- Two of these, joined end to end, form the 8,050 mm main beam of an overhead gantry.
- Datum: the beam's outer end. The beam rests on seats centred 170 and 650 mm from each end. Portal centres are 7,750 mm apart.
- A carriage runs along it on guide channels, 120 mm high, fixed to both sides at the top.
- Moving load: 12.8 kN down, with 3.7 kNm of torque about the beam's axis. The beam's own weight is about 12 kN.
- At mid-span, sag under the moving load may be 4 mm and twist 0.001 rad.
- Room for the section: 250 mm wide, 450 mm high.
- The shop handles sections up to 6 m before joining.
- Coolant mist, 5 to 45 °C.
- 60 a year.

Torque decides the section: only a closed one stays within 0.001 rad. A stock S355 tube, 200 x 400 x 8, has a torsion constant of 158 million mm⁴ and twists 0.0006 rad. Stood on edge, it sags 3.1 mm (I = 190 million mm⁴), without counting the guide channels.

The beam is longer than the 6 m the shop can handle, so it is sawn as two equal halves of 4,024 mm, which are set 2 mm apart and butt welded. That puts the weld at mid-span, where bending is greatest. The moment there is 12.8 x 7.75 / 4 + 12 x 7.75 / 8 = 36 kNm, which gives 38 MPa. S355 and a sound butt weld bear that easily, and both halves stay the same piece, one of them turned end for end.

The outer end is square and there are no holes. At the joint, square ends would fall short: the closed tube can be welded only from outside, and the weld would not fuse through the 8 mm wall. So the joint end of each half is bevelled 30° all round the outside, down to a 1 mm root face, and the 2 mm gap lets the weld reach the root. The weld is then ground flush where the guide channels lie and across the top, where the seat of the carriage's rack crosses it. Everything else is welded to the outside or slid in before the halves are joined.

CAD program (CadQuery, mm):

```python
"""Beam tube, drawn standing on its outer end: its length runs along z to the bevelled joint end, and y points up once it lies in the beam."""

import math
import cadquery as cq

SPAN = 7750
BEAM_TUBE = (200, 400, 8, 20)
BEAM_OVER = 150
BEAM_L = SPAN + 2 * BEAM_OVER  # two tubes butt welded, for the saw's 6 m
WELD_GAP, ROOT_FACE, WELD_BEVEL = 2, 1, 30  # the butt weld is made from outside only

section = BEAM_TUBE
length = (BEAM_L - WELD_GAP) / 2

w, h, wall, r = section
outer = cq.Sketch().rect(w, h).vertices().fillet(r).reset()
inner = cq.Sketch().rect(w - 2 * wall, h - 2 * wall).vertices().fillet(r - wall).reset()

depth = wall - ROOT_FACE  # depth is measured across the wall
bevel = depth * math.tan(math.radians(WELD_BEVEL))

bore = cq.Workplane("XY").placeSketch(inner).extrude(length)
result = (
    cq.Workplane("XY")
    .placeSketch(outer)
    .extrude(length - bevel)
    .faces(">Z")
    .workplane()
    .placeSketch(outer)
    .extrude(bevel, taper=90 - WELD_BEVEL)
    .cut(bore)
)
```
